Under a floor toy, a drum 40 mm across swivels freely in a 41.2 mm opening and carries the drive axle. This cover closes the drum from below and turns with it. Datum: the swivel axis at the axle's height, where drum and cover meet; the floor is 11 mm lower, and 3 mm above it must stay free. The 2 mm axle needs bearings between 7 and 9 mm from the swivel axis on both sides; a wheel's hub turns against the outer end of each space, and a gear's hub against the inner end of one. The axle's tyres, 22.7 mm across and 3.6 wide, stand 11.4 mm out; the gear sweeps 5.3 mm radius. The drum has screw bosses 12.5 mm ahead of and behind the axis for 2.3 x 8 mm tapping screws from below. With the motor stalled, the gears push the axle sideways with 18 N and down with 5. Yearly volume: 100,000.

The wheels press the axle up into the drum, so the cover takes only the gears' thrust and keeps the axle in. ABS with a 1.4 mm side wall and a 1.2 mm floor is enough, and greased steel runs well in it at this speed.

The cover is a shallow dish whose floor lies 5.8 mm below the axle inside, 0.5 clear of the gear, and 7 mm below outside, which leaves 4 mm to the ground. Two walls, 1.7 mm thick at the split, carry the lower halves of the 2.15 mm bearings, with 0.15 mm of play at each end.

Each tyre passes a slot of 4.8 x 21 mm, 0.6 wider than the tyre on each side. The screws stand in hollow columns that sink their heads. The gate is in the middle of the underside, so the rim stays smooth where it turns in the opening.

CAD program (CadQuery, mm):

```python
"""Turntable cover. The swivel axis is z, counted from the floor: the brief's datum, at the axle's height, lies at z = 11. The axle runs along x."""

import math
import cadquery as cq

THIN = 1.4
RIB = 1.2
PIN_DRAFT = 0.6  # degrees: on ribs, bosses and bores
CLEAR_D = 2.5
WELL_D, COLUMN_D = 5.2, 7.4  # the well of a screw's head, and the column round it
RUN_D = 2.15
END_PLAY = 0.15
TURNTABLE_D = 40
TURNTABLE_UNDER = 4
WHEEL_D = 22
WHEEL_X = 9
WHEEL_W = 4.2
TYRE_W = 3.6
AXLE_Z, TURNTABLE_SCREW_Y = WHEEL_D / 2, 12.5
MITRE_HUB = 7


def slope(degrees):
    return math.tan(math.radians(degrees))


def pair(x, y):
    return [(x, y), (-x, y)]


def turned(profile, at=(0, 0)):
    """A profile of (radius, z) revolved about an upright axis."""
    return cq.Workplane("XZ", origin=(*at, 0)).polyline(profile).close().revolve(360, (0, 0), (0, 1))


def post(d, z0, z1, at=(0, 0), draft=PIN_DRAFT):
    """A drafted boss or core pin: d across at z0, and narrower toward z1."""
    return turned([(0, z0), (d / 2, z0), (d / 2 - abs(z1 - z0) * slope(draft), z1), (0, z1)], at)


def column(at, foot, seat, d=COLUMN_D):
    """A hollow column for a screw that goes in from below, and the hole in it."""
    well = turned([(0, foot - 1), (WELL_D / 2, foot - 1), (WELL_D / 2 - (seat - foot) * slope(PIN_DRAFT), seat - THIN), (CLEAR_D / 2, seat - THIN), (CLEAR_D / 2, seat + 0.5), (0, seat + 0.5)], at)
    return post(d, foot, seat, at), well


def axle_seat():
    return cq.Workplane("YZ", origin=(0, 0, AXLE_Z)).circle(RUN_D / 2).extrude(WHEEL_X, both=True)


def bearing_walls(z0, z1):
    """The two walls that carry the axle, thinnest at z0, their open top."""
    x0, x1 = MITRE_HUB + END_PLAY, WHEEL_X - END_PLAY
    growth = 2 * (z0 - z1) * slope(PIN_DRAFT)
    wall = (
        cq.Workplane("XY", origin=((x0 + x1) / 2, 0, z1))
        .rect(x1 - x0 + growth, 12 + growth)
        .extrude(z0 - z1, taper=PIN_DRAFT)
    )
    return wall.mirror("YZ", union=True)


def cover_room():
    r = TURNTABLE_D / 2 - THIN
    return turned([(0, AXLE_Z), (r, AXLE_Z), (r - 0.1, TURNTABLE_UNDER + 2.2), (r - 1, TURNTABLE_UNDER + RIB), (0, TURNTABLE_UNDER + RIB)])


def cover_columns():
    return [column((0, y), TURNTABLE_UNDER, AXLE_Z) for y in (TURNTABLE_SCREW_Y, -TURNTABLE_SCREW_Y)]


def make_turntable_cover():
    r = TURNTABLE_D / 2
    cover = turned([(0, AXLE_Z), (r, AXLE_Z), (r - 0.1, TURNTABLE_UNDER + 1.6), (r - 1.7, TURNTABLE_UNDER), (0, TURNTABLE_UNDER)])
    cover = cover.cut(cover_room()).union(bearing_walls(AXLE_Z, TURNTABLE_UNDER + 0.5))
    for outside, well in cover_columns():
        cover = cover.union(outside).cut(well)
    tyre_slots = (
        cq.Workplane("XY", origin=(0, 0, TURNTABLE_UNDER))
        .pushPoints(pair(WHEEL_X + WHEEL_W - TYRE_W / 2, 0))
        .rect(TYRE_W + 1.2, WHEEL_D - 1)
        .extrude(RIB)
    )
    return cover.cut(axle_seat()).cut(tyre_slots)


result = make_turntable_cover()
```
